We need the floor of a wooden box that a sewing machine is hinged into. It closes the box from below, keeps dust off the mechanism and carries up to 1 kg of bobbins and spare feet. Taking the inside corner of the box as datum, the four hardwood walls enclose 208 x 412 mm. Each wall has a rebate along its lower inside edge, 8 mm wide and 4 mm high, open downwards. A 12 mm partition stands across the box on the floor's upper face, 76 mm from one end wall. The floor may not hang below the walls, because the box stands on a table. Rooms can be damp, and the walls must not be pushed apart. Yearly need: 20,000.

The danger here is swelling. A solid board 224 mm wide can grow by a couple of millimetres across the grain in damp air and force the glued corners open. Plywood hardly moves in its plane, so I choose it.

The rebates open the floor space to 224 x 428 mm. The panel is 223 x 427 mm, which leaves 0.5 mm a side. A gap of 0.1 mm would be too tight: a sawn panel and a glued wooden box each stray by a few tenths of a millimetre, so many panels would not go in without trimming. The panel still laps 7.5 mm into the rebate, where the glue holds it. Plywood can come about 0.3 mm too thick, and a 4 mm sheet would then hang 0.3 mm below the walls. So I choose a 3.6 mm sheet, which comes to 3.9 mm at most, and the box stands on its walls. The panel is glued up against the top of the rebate: the partition gets a level seat whatever the sheet's thickness, and the underside lies 0.4 mm above the table.

Glued all round and along the partition, the panel also braces the box against racking. It stays a plain rectangle with no holes: one saw setting for each direction, and no machining. The 1 kg load is small for a panel held on all four edges.

The model, in CadQuery:

```python
"""Bottom.

z = 0 is the table, 0.4 mm below the panel. The datum, the inside corner of the box at the end wall
nearer the partition, lies at x = -98, y = -88.
"""

import cadquery as cq

BASE_X0, BASE_X1, BASE_Y0, BASE_Y1 = -114, 126, -104, 340
WALL = 16
BOTTOM, BOTTOM_REBATE = 4, 8  # height and width of the rebate in the walls
SHEET, GAP = 3.6, 0.5  # the sheet may come 0.3 too thick; the gap is on each side

INSIDE = (BASE_X0 + WALL, BASE_X1 - WALL, BASE_Y0 + WALL, BASE_Y1 - WALL)

x0, x1, y0, y1 = [v + side * (BOTTOM_REBATE - GAP) for v, side in zip(INSIDE, (-1, 1, -1, 1))]

# glued up against the top of the rebate
result = cq.Workplane("XY", origin=(x0, y0, BOTTOM - SHEET)).box(x1 - x0, y1 - y0, SHEET, centered=False)
```
